A cargo drone stands on two skids, each under two legs. This piece joins a leg to its skid.

Requirements, measured from the skid's axis:
- Skid: carbon tube, 25 mm h9, running straight through and staying in place for good.
- Leg: carbon tube, 25 × 22 mm, square to the skid and leaning 15° from vertical. A 4.2 mm cross hole, parallel to the skid, lies 25 mm from its end for an M4 × 40 bolt with a lock nut. The leg must come off for repair.
- Ground: rubber sleeves on the skid hold its axis 20 mm up. The joint itself must not touch hard ground.
- Hard landing: 700 N upward from the skid into the leg.
- Grit, wet grass and knocks.
- 800 a year.

Both tubes are carbon and dislike point loads, so each gets a long round seat of 25.1 mm. The skid's is 40 mm long and is bonded. The leg's is 39 mm deep and is held by one bolt.

The leg's end stands on a floor 15 mm above the skid's axis. A landing's 700 N therefore goes in as pressure, under 10 MPa on the tube's end, and the bolt only has to stop the leg pulling out. The floor is 2.4 mm thick above the skid's bore.

The underside is round at 16 mm radius. That leaves 3.4 mm of wall and keeps the joint 4 mm off the ground at this lean.

The stem is 31 mm round, with two flats 30 mm apart where the bolt's head and nut sit. The bolt hole is 40 mm up, which matches the hole in the leg. At 800 a year the tee is milled from 6061-T6 bar, without a casting tool.

The model, in OpenSCAD:

```openscad
// Skid tee.

$fn = 96;
eps = 0.01;

LEAD_IN = 0.5;
LEG_SEAT_D = 25.1;
STEM_D = 31;
STEM_FLATS = 30;
GEAR_HOLE_D = 4.2;
GEAR_BOLT_INSET = 14;  // one M4 bolt across the leg's end, so far below the stem's mouth, so that the leg comes off
TEE_R = 16;
TEE_L = 40;
TEE_STEM = 54;
TEE_FLOOR = 15;

// A flat-bottomed bore from z = 0 down, with its lead-in.
module bore(d, depth) {
    rotate_extrude()
        polygon([
            [0, eps], [d / 2 + LEAD_IN, eps], [d / 2 + LEAD_IN, 0],
            [d / 2, -LEAD_IN], [d / 2, -depth], [0, -depth]
        ]);
}

// A bore right through a length centred on z = 0, with a lead-in at each end.
module through_bore(d, length) {
    h = length / 2;
    rotate_extrude()
        polygon([
            [0, -h - eps], [d / 2 + LEAD_IN, -h - eps], [d / 2 + LEAD_IN, -h],
            [d / 2, -h + LEAD_IN], [d / 2, h - LEAD_IN],
            [d / 2 + LEAD_IN, h], [d / 2 + LEAD_IN, h + eps], [0, h + eps]
        ]);
}

ACROSS = [90, 0, 0];
TEE_BOLT_UP = TEE_STEM - GEAR_BOLT_INSET;

// Round, with flats for the cross bolt's head and nut.
module stem_section() {
    intersection() {
        circle(d = STEM_D);
        square([2 * STEM_D, STEM_FLATS], center = true);
    }
}

module tee() {
    difference() {
        union() {
            rotate(ACROSS)
                linear_extrude(TEE_L, center = true) {
                    circle(TEE_R);
                    translate([-TEE_R, 0])
                        square([2 * TEE_R, TEE_R]);
                }
            translate([0, 0, TEE_R - eps])
                linear_extrude(TEE_STEM - TEE_R + eps)
                    stem_section();
        }
        translate([0, 0, TEE_BOLT_UP])
            rotate(ACROSS)
                cylinder(d = GEAR_HOLE_D, h = 2 * STEM_D, center = true);
        translate([0, 0, TEE_STEM])
            bore(LEG_SEAT_D, TEE_STEM - TEE_FLOOR);
        rotate(ACROSS)
            through_bore(LEG_SEAT_D, TEE_L);
    }
}

tee();
```
